Four oblong reagent bottles, 84 × 70 × 200 mm and 208 mm high over their suction lances, stand in a recess in the right side of a benchtop analyzer; design the body of that recess, 100 a year. Take the outer face of the housing and the lower edge of its opening as datum: the opening is 293 mm wide and 251 mm high, a gantry upright stands 97 mm behind the face, and a motor hangs 291 mm above the edge. Separate end plates close the recess 290 mm apart. The bottles go in from the side with their long sides pointing inward, and weigh about 4.5 kg together when full. Tubes and a float lead enter from above, 47 mm behind the face and 40 mm from the rear end, through a grommet for a 20 mm hole. Drips of acid and permanganate must not run into the housing.

Drips must stay out of the housing, so back, roof, floor and sill are one sheet with no seam between them. It is 5052 aluminium, 1.2 mm thick, laser cut and folded three times, then coated once the end plates are welded on.

The section is 92 mm deep, 5 mm clear of the upright, and leaves 89.6 mm inside for the 84 mm bottles. In the 290 mm length, four bottles of 70 mm leave 10 mm to share.

The sill on the outer side is 28 mm high. A bottle lifted over it reaches 28 + 208 = 236 mm above the recess's underside, which leaves about 13 mm under the roof of the 250 mm high section. With the bottles in place the sill holds drips, not a whole bottle; more than that runs outward, since the back is closed to the roof. What runs down the sill's outer face reaches the gap between its lower bend and the housing, 0.7 mm at the narrowest, and would run in if this stayed open. A 3 mm bead of neutral-cure silicone therefore closes the gap along the whole 293 mm of the opening's lower edge, laid from outside once the recess is fixed in the housing; the spill then runs on down the housing's outer face. To take the recess out, the bead is cut, and it is laid anew afterwards. The one hole, 20 mm in the roof, takes the grommet.

The part in FreeCAD (millimetres):

```python
"""Bottle holder. With its ends welded on it is a closed niche, whose sill holds drips.
Once it is fixed in the housing, a bead of silicone seals the gap under the sill's lower bend.

Drawn from the machine's front left corner on the bench: the housing's outer face lies at x = 1090,
the lower edge of its opening at z = 39.5, and y runs to the rear.
"""

import FreeCAD as App
import Part
from FreeCAD import Vector

REAR = Vector(0, 1, 0)
LENGTH = 1090
SKIN = 1.2
GROMMET = 20
NICHE_X = 998
NICHE_Y = (360, 650)
NICHE_Z = (40, 290)
NICHE_SILL = 28
NICHE_WAY = (1043, 610)


def rounded(points, radius):
    """The edges of a line through points, with its right-angled corners rounded."""
    edges = []
    start = points[0]
    for a, p, b in zip(points, points[1:], points[2:]):
        back = (a - p).normalize() * radius
        ahead = (b - p).normalize() * radius
        middle = p + back + ahead - (back + ahead).normalize() * radius
        edges.append(Part.LineSegment(start, p + back).toShape())
        edges.append(Part.Arc(p + back, middle, p + ahead).toShape())
        start = p + ahead
    edges.append(Part.LineSegment(start, points[-1]).toShape())
    return edges


def strip(y, points, radius, t):
    """The section of a sheet that follows points, turning left by right angles of that outside radius."""
    outer = [Vector(x, y, z) for x, z in points]
    ways = [(b - a).normalize() for a, b in zip(outer, outer[1:])]
    inward = [Vector(-w.z, 0, w.x) * t for w in ways]
    inner = [p + sum(inward[max(k - 1, 0):k + 1], Vector()) for k, p in enumerate(outer)]
    edges = rounded(outer, radius)
    edges.append(Part.LineSegment(outer[-1], inner[-1]).toShape())
    edges += rounded(inner[::-1], radius - t)
    edges.append(Part.LineSegment(inner[0], outer[0]).toShape())
    return Part.Face(Part.Wire(edges))


x0, (z0, z1) = NICHE_X, NICHE_Z
section = strip(NICHE_Y[0], [(LENGTH, z1), (x0, z1), (x0, z0), (LENGTH, z0), (LENGTH, z0 + NICHE_SILL)], 2 * SKIN, SKIN)
holder = section.extrude(REAR * (NICHE_Y[1] - NICHE_Y[0]))
holder = holder.cut(Part.makeCylinder(GROMMET / 2, SKIN, Vector(*NICHE_WAY, z1 - SKIN)))

result = holder
Part.show(result)
```
